This piece hangs a robot arm's elevation joint on its azimuth joint. Datum: the upright azimuth axis and the top face of its turning housing; y points ahead, x toward the arm's side. The housing has a 128 mm neck, twelve M6 threads on 140 mm, the first on the x axis, and a 6 mm pin at (67.6, 18.1). The elevation joint's ring lies against the same plane from below, its axis 80 mm lower at y = 165. It has M8 threads at x = 63, y = 97, 115, 215 and 233, and at x = 33, y = 97 and 233, and two 6 mm pins at x = 63, y = 147.5 and 182.5. A cable drum on the same housing begins 32 mm above the plane. The elevation joint's own drum stands beside the piece. From x = 85 on it is 180 mm across, and so rises above the plane between y = 124 and 206; from x = 100 on it is wider. The arm loads it with 1,350 N·m about the elevation axis, as much about the azimuth axis, and 1 kN downward, at down to −135 °C. Two a year.

Every bit of bend here is multiplied at the arm's tip, so I use the height that there is: a solid plate, 30 mm thick, 2 mm under the drum. It is titanium, which shrinks with the cold about as little as the steel bearings inside the housing.

The outline is an 88 mm radius round the azimuth axis, drawn out by straight tangents to the ring's far end. On the arm's side the edge passes the elevation joint's drum by 1.5 mm. Just ahead of the housing it is 144 mm wide, where 1,435 N·m give 66 MPa. At the first ring screws, less their counterbores, it is 88, and at the foremost housing screw about 96, against a yield of about 275. The torque about the azimuth axis bends the plate in its own plane, and adds about 21 MPa at the first ring screws. Friction holds it: 1,850 N·m under the M6 screws, and about 1,500 under the M8 ones.

The bore is 128.1 mm, with play for a milled seat. A recess, 154 mm across and 10 deep, sinks the M6 heads below the drum and leaves 20 mm under them. The six M8 heads are sunk by 9 mm. Pin holes set the angle to the housing and the place of the ring. It is milled from two sides.

CAD program (build123d, mm):

```python
"""Azimuth yoke. It is solid, since the whole arm's moment bends it.
Here x and y both point opposite to the brief's: ahead is -y, and the arm's side is -x. z = 0 is the housing's face."""

import math
from types import SimpleNamespace as Sizes
from build123d import *

MILLED_FIT = 0.1  # more play where a pilot or its bore is milled
LEAD_IN = 0.5
DOWEL_FIT = 0.02  # a dowel's hole is reamed so much under size where it is pressed in, and over size where it slides
CLEAR = {3: 3.4, 4: 4.5, 5: 5.5, 6: 6.6, 8: 9, 10: 11, 12: 13.5}
COUNTERBORE = {4: 8, 5: 10, 6: 11, 8: 14, 10: 18}
AZIMUTH_X = 40
SHOULDER_OFFSET = 165
SPOOL_X = -125
AZIMUTH_OUTLET = 30  # the azimuth housing, and its pin with it, is turned so far from ahead toward the arm's side
LARGE = Sizes(
    name="Large", bearing=(80, 110, 16), inner_ring=90, outer_ring=101, ball=9, lip=102, resolver=(106, 14), boss_gap=5,
    gear="Large", spline=135, spline_w=19, spigot=0, spline_pcd=127, teeth_d=114.3, cup=32, chamber=119,  # strain wave size 45, high-torque type, with a light rim
    boss=72, boss_t=9.6, boss_bore=36, boss_pcd=54, hub_up=5.4, gear_screw=4, gear_screws=16, gear_screw_l=40, boss_screw=10, boss_screw_l=25, plate_screw_l=12, lead=270,
    neck=128, body=146, mouth=135, flange=146, end=214, drum_pcd=119,
    link_screw=8, link_screw_l=35, link_pcd=55, pilot=40, dowel=6, dowel_l=22, dowel_r=33, dowel_turns=(0, 180), shaft_bore=42, hollow=68, set_screw_l=5,
    drum_boss=90, drum_screws=16, drum_dowel=5, stop_r=78, stop_pin=12, stop_pin_l=22, stop_dowel=4, stop_dowels=16,
    hub=106, disc=156, flex_r=60,
    shield=90, shield_l=98, cap=68, cap_l=113, cone=8,
    ratio=47, rated=819, peak=1147, speed=3.2)
SHOULDER_D = 152
SHOULDER = Sizes(**vars(LARGE) | dict(
    gear="Shoulder", spline=SHOULDER_D, spline_w=22, spigot=2.5, spline_pcd=142, teeth_d=127, cup=36, chamber=133,  # strain wave size 50, high-torque type
    boss=80, boss_t=10.7, boss_bore=40, boss_pcd=60, hub_up=2.4, gear_screw=5, gear_screws=12, gear_screw_l=55, boss_screw=12, boss_screw_l=30,
    body=SHOULDER_D, mouth=112, flange=130, rated=1000, peak=1350))
RING_T, RING_SEAT, RING_PCD, RING_D, RING_DOWEL, RING_DOWEL_TURN = 20, 112, 140, 158, 6, 135
YOKE_SCREWS, YOKE_DOWEL, YOKE_DOWEL_D = (-68, -50, 50, 68), 17.5, 6  # along the elevation ring's top
YOKE_T, YOKE_R, YOKE_RECESS = 30, 88, 154
EAR_L = 30
EAR_SCREW = (40, 68)
YOKE_X = SPOOL_X + RING_SEAT - RING_T / 2 - AZIMUTH_X
DOWN = (Align.CENTER, Align.CENTER, Align.MAX)
FLIP = Rot(180, 0, 0)


def polar(r, angle):
    return r * math.cos(math.radians(angle)), r * math.sin(math.radians(angle))


def circle_of(pcd, count, start=0):
    return [polar(pcd / 2, start + 360 * k / count) for k in range(count)]


def on_top(points, z):
    """Places on a face that looks up."""
    return [Pos(x, y, z) for x, y in points]


def below(points, z):
    """Places on a face that looks down."""
    return [Pos(x, y, z) * FLIP for x, y in points]


def lobe(r, *corners):
    """A circle drawn out along its tangents to these corners, which run anticlockwise."""
    first, last = (math.degrees(math.atan2(y, x) + s * math.acos(r / math.hypot(x, y))) for s, (x, y) in ((-1, corners[0]), (1, corners[-1])))
    with BuildSketch(mode=Mode.PRIVATE) as shape:
        with BuildLine():
            Polyline(polar(r, first), *corners, polar(r, last))
            CenterArc((0, 0), r, last, (first - last) % 360)
        make_face()
    return shape.sketch if shape.sketch.face().normal_at().Z > 0 else Sketch([-shape.sketch.face()])


def drill(places, d, depth):
    with Locations(*places):
        Cylinder(d / 2, depth, align=DOWN, mode=Mode.SUBTRACT)


def seat_bore(place, d, depth):
    """A milled seat with its lead-in."""
    drill([place], d, depth)
    with Locations(place):
        Cone(d / 2, d / 2 + LEAD_IN, LEAD_IN, align=DOWN, mode=Mode.SUBTRACT)


def ream(places, d, depth, tight=False):
    drill(places, d + (-DOWEL_FIT if tight else DOWEL_FIT), depth)


def pin_seat(places, d, depth):
    """The hole that slides over a locating pin, with its lead-in."""
    ream(places, d, depth)
    with Locations(*places):
        Cone(d / 2, d / 2 + LEAD_IN, LEAD_IN, align=DOWN, mode=Mode.SUBTRACT)


def counterbore(places, d, sunk, depth):
    drill(places, CLEAR[d], depth)
    drill(places, COUNTERBORE[d], sunk)


YOKE_SUNK = 9
YOKE_BOLTS = [(y, RING_T / 2) for y in YOKE_SCREWS] + [(s * EAR_SCREW[1], EAR_SCREW[0]) for s in (-1, 1)]  # across the ring, and along its axis
YOKE_PINS = [(s * YOKE_DOWEL, RING_T / 2) for s in (-1, 1)]


def over_ring(holes):
    return on_top([(YOKE_X - RING_T / 2 + along, -SHOULDER_OFFSET - across) for across, along in holes], YOKE_T)


left, right, front = -RING_D / 2, YOKE_X + RING_T / 2 + EAR_L + 3, -SHOULDER_OFFSET - RING_D / 2
with BuildPart() as yoke:
    extrude(lobe(YOKE_R, (left, front), (right, front)), YOKE_T)
    seat_bore(FLIP, SHOULDER.neck + MILLED_FIT, YOKE_T)
    drill([Pos(0, 0, YOKE_T)], YOKE_RECESS, YOKE_T - RING_T)
    drill(on_top(circle_of(RING_PCD, 12), RING_T), CLEAR[6], RING_T)
    pin_seat(below([polar(RING_PCD / 2, -RING_DOWEL_TURN - AZIMUTH_OUTLET)], 0), RING_DOWEL, RING_T)
    counterbore(over_ring(YOKE_BOLTS), 8, YOKE_SUNK, YOKE_T)
    pin_seat([at * Pos(0, 0, -YOKE_T) * FLIP for at in over_ring(YOKE_PINS)], YOKE_DOWEL_D, YOKE_T)

result = yoke.part
```
